Two servo motors stick out behind a robot's elbow. Their plugs and cables need a guard, which also ends the cable conduit.

Datum: the motors' mounting face and the axis midway between them; distances run backwards.
- Motors: centres 55.5 mm either side of the axis, 70 mm square, 130 long. Their terminal boxes reach 120.5 mm out sideways and end at 86.
- Plugs leave the boxes backwards from 98, 103.5 mm out.
- Conduit: arrives on the axis from behind; its gland has an M36 × 1.5 thread, 8 mm long, and seats at 185.
- Support: two flat steel strips, 208 mm apart, lie on either side, parallel to the line through the motors. Each has two M5 holes at 110, 40 mm either side of the middle.
- Room: the robot's upper arm passes 128 mm from the axis.

The motors are sealed and shed their heat to the air. 300 a year.

The plugs lie far out and the upper arm passes close by, so the shape follows both: a round shell of 126 mm radius with two flats. I cast it in A356. It is a plain cup that leaves the sand in one pull with 1.1° of draft, and 300 a year don't justify a pressing tool.

The mouth is at 90 mm, just behind the terminal boxes. The cover thus hides plugs and cables but leaves most of each motor in the open air. It needs no seal, since the motors have their own.

Round walls are 4.5 mm. The flats are milled to 208 mm apart and left about 7 mm thick, so the M5 screws of the strips find enough thread. The end wall is 7 mm as well and is tapped M36 × 1.5 for the gland.

From mouth to end the cover is 95 mm deep. That gives the cables room to turn from the conduit on the axis out to the plugs.

The part in CadQuery (millimetres):

```python
"""Rear cover. The motors' mounting face lies at z = -215, backwards is -z, and the motors sit side by side along x."""

import math
import cadquery as cq

STOCK = 3
REAR_Z = -400
PACK_FLAT = 104
STAY_HIGH = [(-40, -325), (40, -325)]
REAR_R, REAR_MOUTH = 126, -305


def rear_outline(r, flat, corner=12):
    x, y = math.sqrt((r - corner) ** 2 - (flat - corner) ** 2), flat - corner
    tx, ty = x * r / (r - corner), y * r / (r - corner)  # where the corner meets the round side
    return (
        cq.Workplane("XY", origin=(0, 0, REAR_MOUTH + STOCK))
        .moveTo(-x, flat)
        .lineTo(x, flat)
        .tangentArcPoint((tx, ty), relative=False)
        .threePointArc((r, 0), (tx, -ty))
        .tangentArcPoint((x, -flat), relative=False)
        .lineTo(-x, -flat)
        .tangentArcPoint((-tx, -ty), relative=False)
        .threePointArc((-r, 0), (-tx, ty))
        .tangentArcPoint((-x, flat), relative=False)
        .close()
    )


def drafted(face, depth, edge, draft=1.1):
    """A cast boss or pocket that narrows from the parting to its end, where its edge is rounded."""
    return face.extrude(-depth, taper=draft).faces("<Z").edges().fillet(edge)


def make_rear_cover():
    parting = REAR_MOUTH + STOCK
    body = drafted(rear_outline(REAR_R, PACK_FLAT + 3), parting - REAR_Z, edge=5)
    core = drafted(rear_outline(REAR_R - 4.5, PACK_FLAT - 7), parting - (REAR_Z + 7), edge=4)
    casting = body.cut(core)

    # the mouth and both flats are face-milled
    milled = (
        cq.Workplane("XY", origin=(0, 0, REAR_Z - 5))
        .rect(264, 2 * PACK_FLAT)
        .extrude(REAR_MOUTH - REAR_Z + 5)
    )
    casting = casting.intersect(milled)

    casting = casting.cut(cq.Workplane("XY", origin=(0, 0, REAR_Z)).circle(36 / 2).extrude(8))
    for side in (1, -1):
        stays = (
            cq.Workplane("XZ", origin=(0, side * PACK_FLAT, 0))
            .pushPoints(STAY_HIGH)
            .circle(5 / 2)
            .extrude(side * 11)
        )
        casting = casting.cut(stays)
    return casting


result = make_rear_cover()
```
